The base holds a spreader drive's two shafts square to each other. Datum: upright axis, and the mounting face as height 0; x is rearward. Four M12 bolts come up at x −127 and −77, y ±145. The upright shaft runs in a 62 x 16 mm bearing from height 27, under a 62 x 7 mm seal, and a 52 x 15 mm bearing from −12, above a 52 x 7 mm cap. They carry 8.2 and 6.4 kN, reversing at 9 Hz. The input axis is at height 116: two 80 x 16 mm bearings with an 11.8 mm spacer fill x −300 to −256, held by a plate with four M8 screws on a 98 mm circle. A 270 mm flywheel turns on the input axis, between the input bearings and the upright axis. A cover needs four M10 threads at height 66: x −262, y ±178 and x −42, y ±205. Axes must meet within 0.1 mm. 800 a year, in dust.

Reversing loads of 8 kN and a 0.1 mm position call for one rigid piece, bored after it is made. A welded base would have to be stress-relieved first. I choose a ductile iron sand casting, painted, with draft and stock on every seat.

A 20 mm high ring joins everything and leaves the middle open, so the flywheel can hang through it. On it stand the socket, a boss of 65 mm radius for the input bearings, and four posts for the cover.

In the socket, a land with a 46 mm bore separates the two upright bearings. The upper one stands on it and the lower one bears up against it, so the shaft is held both ways. The socket must therefore be bored from both sides. The bearing seats are drawn 0.01 mm under the rings' size and get a JS7 band there, which comes to about K7, because a loose ring would creep under reversing load.

A grease hole leads in between the upright bearings. The M12 threads run right through their 26 mm high bosses. Four 8.5 mm holes clamp the casting for milling.

The part in FreeCAD (millimetres):

```python
"""Base. The mounting face lies at z = 54 here, so every z is 54 more than the brief's height."""

import FreeCAD as App
import Part
from FreeCAD import Vector
from math import cos, radians, sin, tan

MEMBER_X = -102
MEMBER_TOP = 54
AXIS_Z = 170
B6010 = (50, 80, 16)
B6206 = (30, 62, 16)
B6205 = (25, 52, 15)
SEAL = (38, 62, 7)
TIGHT = 0.01
LEAD_IN = 0.8  # chamfer at the mouth of a seat
RING_Z, RING_H, PAD_Z, LEDGE_Z = 57, 20, 80, 120
MOUNTS = [(MEMBER_X + x, y) for x in (-25, 25) for y in (-145, 145)]
POSTS = [(x, side * y) for x, y in ((-262, 178), (-42, 205)) for side in (-1, 1)]
CLAMP_HOLES, CLAMP_D = [(x, side * y) for x, y in ((-185, 146), (-25, 80)) for side in (-1, 1)], 8.5  # hold the casting on the mill
BOSS_REAR, BOSS_SEAT, BOSS_FRONT, BOSS_R, RETAINER_PCD = -252, -256, -300, 65, 98
SOCKET_Z, LOWER_Z, UPPER_Z, FLOAT = 30, 42, 81, 0.3
SEAL_Z = UPPER_Z + B6206[2] + FLOAT
SOCKET_TOP = SEAL_Z + SEAL[2]
LAND_D, LAND_Z = 46, LOWER_Z + B6205[2] + FLOAT  # the land between the socket's bearings holds the upright shaft both ways
POST_THREAD = 22
M8_THREAD = 19
NIPPLE_THREAD = 10
PITCH, RUN_OUT = {6: 1, 8: 1.25, 10: 1.5, 12: 1.75, 16: 2}, 2


def outline(corners, z, inset=0):
    """A wire through clockwise (x, y) corners, moved in by the inset; a third number rounds that corner."""
    points = [Vector(x, y, z) for x, y, *_ in corners]
    inward = [(b - a).cross(Vector(0, 0, 1)).normalize() for a, b in zip(points, points[1:] + points[:1])]
    bends = []
    for i, (x, y, *radius) in enumerate(corners):
        before, after = inward[i - 1], inward[i]
        middle = before + after
        mitre = middle * (1 / (1 + before.dot(after)))
        if radius:
            r = radius[0] if before.cross(after).z < 0 else -radius[0]
            centre = points[i] + mitre * r
            middle.normalize()
            bends.append([centre + n * (inset - r) for n in (before, middle, after)])
        else:
            bends.append([points[i] + mitre * inset])
    edges = []
    for bend, following in zip(bends, bends[1:] + bends[:1]):
        if len(bend) == 3:
            edges.append(Part.Arc(*bend).toShape())
        edges.append(Part.LineSegment(bend[-1], following[0]).toShape())
    return Part.Wire(edges)


def drafted(corners, wide_z, narrow_z, draft=2):
    """A solid with this outline at wide_z, narrowing towards narrow_z."""
    inset = abs(narrow_z - wide_z) * tan(radians(draft))
    return Part.makeLoft([outline(corners, wide_z), outline(corners, narrow_z, inset)], True, True)


def both_sides(corners):
    """Corners at +y, followed by their mirror images."""
    return corners + [(x, -y, *r) for x, y, *r in corners[::-1]]


def turned(profile):
    """A solid about Z through (radius, height) corners."""
    points = [Vector(r, 0, z) for r, z in profile]
    return Part.Face(Part.makePolygon(points + points[:1])).revolve(Vector(0, 0, 0), Vector(0, 0, 1), 360)


def holes(body, plane, places, d, depth):
    """Drills holes into the body, down from the plane."""
    down = plane.Rotation.multVec(Vector(0, 0, -1))
    return body.cut([Part.makeCylinder(d / 2, depth, plane.multVec(Vector(x, y, 0)), down) for x, y in places])


def tapped(body, plane, places, d, depth):
    """Cuts blind threads down from the plane; their drilled holes run on."""
    body = holes(body, plane, places, d, depth)
    return holes(body, plane, places, round(d - PITCH[d] + 0.01, 1), depth + RUN_OUT * PITCH[d])


def bored(body, plane, d, depth):
    """Cuts a seat with a chamfered mouth."""
    down = plane.Rotation.multVec(Vector(0, 0, -1))
    mouth = Part.makeCone(d / 2 + LEAD_IN, d / 2, LEAD_IN, plane.Base, down)
    return holes(body, plane, [(0, 0)], d, depth).cut(mouth)


def circle_of(count, pcd, start=0):
    return [(pcd / 2 * cos(a), pcd / 2 * sin(a)) for a in (radians(start + 360 * k / count) for k in range(count))]


def base_casting():
    ring = drafted(
        both_sides([(-290, 193, 20), (-245, 193, 20), (-215, 166, 30), (-88, 166, 30), (-56, 219, 12), (-27, 219, 12), (-27, 140, 40), (15, 25)]),
        RING_Z,
        RING_Z + RING_H,
    )
    opening = drafted(both_sides([(-253, 125, 25), (-62, 125, 25), (-24, 28, 10)]), RING_Z + RING_H, RING_Z)
    whole = ring.cut(opening)

    pad = turned([(0, MEMBER_TOP), (15, MEMBER_TOP), (16, RING_Z), (15, PAD_Z), (0, PAD_Z)])
    for x, y in MOUNTS:
        whole = whole.fuse(pad.translated(Vector(x, y, 0)))
    post = turned([(0, RING_Z), (12.5, RING_Z), (11, LEDGE_Z), (0, LEDGE_Z)])
    for x, y in POSTS:
        whole = whole.fuse(post.translated(Vector(x, y, 0)))

    socket = turned([(0, SOCKET_Z), (38, SOCKET_Z), (42, RING_Z), (40.5, SOCKET_TOP), (0, SOCKET_TOP)])
    whole = whole.fuse(socket.makeFillet(6, [e for e in socket.Edges if e.BoundBox.ZMax < SOCKET_Z + 0.1]))

    boss = tombstone(BOSS_R, RING_Z, BOSS_FRONT, BOSS_REAR + 4).common(
        side_view([(BOSS_FRONT, RING_Z), (BOSS_REAR + 4, RING_Z), (BOSS_REAR, AXIS_Z + BOSS_R + 1), (BOSS_FRONT, AXIS_Z + BOSS_R + 1)])
    )
    return whole.fuse(boss).removeSplitter()


def tombstone(radius, bottom, x0, x1, draft=3):
    """A bar along X, round over the input axis, whose sides spread down to the bottom."""
    y, z = radius * cos(radians(draft)), AXIS_Z + radius * sin(radians(draft))
    foot = y + (z - bottom) * tan(radians(draft))
    right, left = Vector(x0, y, z), Vector(x0, -y, z)
    sides = Part.makePolygon([right, Vector(x0, foot, bottom), Vector(x0, -foot, bottom), left])
    top = Part.Arc(left, Vector(x0, 0, AXIS_Z + radius), right).toShape()
    return Part.Face(Part.Wire(sides.Edges + [top])).extrude(Vector(x1 - x0, 0, 0))


def side_view(corners, half=300):
    """A bar along Y with this outline in X and Z."""
    points = [Vector(x, -half, z) for x, z in corners]
    return Part.Face(Part.makePolygon(points + points[:1])).extrude(Vector(0, 2 * half, 0))


def facing(origin, normal):
    """A plane at the origin given, with its Z along the normal."""
    return App.Placement(origin, App.Rotation(Vector(0, 0, 1), normal))


BOSS_FACE = facing(Vector(BOSS_FRONT, 0, AXIS_Z), Vector(-1, 0, 0))
RETAINER_HOLES = circle_of(4, RETAINER_PCD, 45)
SOCKET_MOUTH = facing(Vector(0, 0, SOCKET_TOP), Vector(0, 0, 1))
SOCKET_FOOT = facing(Vector(0, 0, SOCKET_Z), Vector(0, 0, -1))
SOCKET_NIPPLE = facing(Vector(41.8, 0, (LOWER_Z + B6205[2] + UPPER_Z) / 2), Vector(1, 0, 0))
PAD_TOP = facing(Vector(0, 0, PAD_Z), Vector(0, 0, 1))
LEDGE = facing(Vector(0, 0, LEDGE_Z), Vector(0, 0, 1))

part = base_casting()
part = holes(part, PAD_TOP, MOUNTS, 12, PAD_Z - MEMBER_TOP)
part = holes(part, PAD_TOP, CLAMP_HOLES, CLAMP_D, PAD_Z - RING_Z)
part = tapped(part, LEDGE, POSTS, 10, POST_THREAD)

part = bored(part, SOCKET_MOUTH, B6206[1] - TIGHT, SOCKET_TOP - UPPER_Z)
part = bored(part, SOCKET_FOOT, B6205[1] - TIGHT, LAND_Z - SOCKET_Z)
part = holes(part, SOCKET_MOUTH, [(0, 0)], LAND_D, SOCKET_TOP - LAND_Z)

# M8 thread for a nipple, drilled on into the room behind
part = holes(part, SOCKET_NIPPLE, [(0, 0)], 8, NIPPLE_THREAD)
part = holes(part, SOCKET_NIPPLE, [(0, 0)], 6.8, 20)

part = bored(part, BOSS_FACE, B6010[1] - TIGHT, BOSS_SEAT - BOSS_FRONT)
part = holes(part, BOSS_FACE, [(0, 0)], 72, BOSS_REAR + 5 - BOSS_FRONT)
part = tapped(part, BOSS_FACE, RETAINER_HOLES, 8, M8_THREAD)

result = part.removeSplitter()
Part.show(result)
```
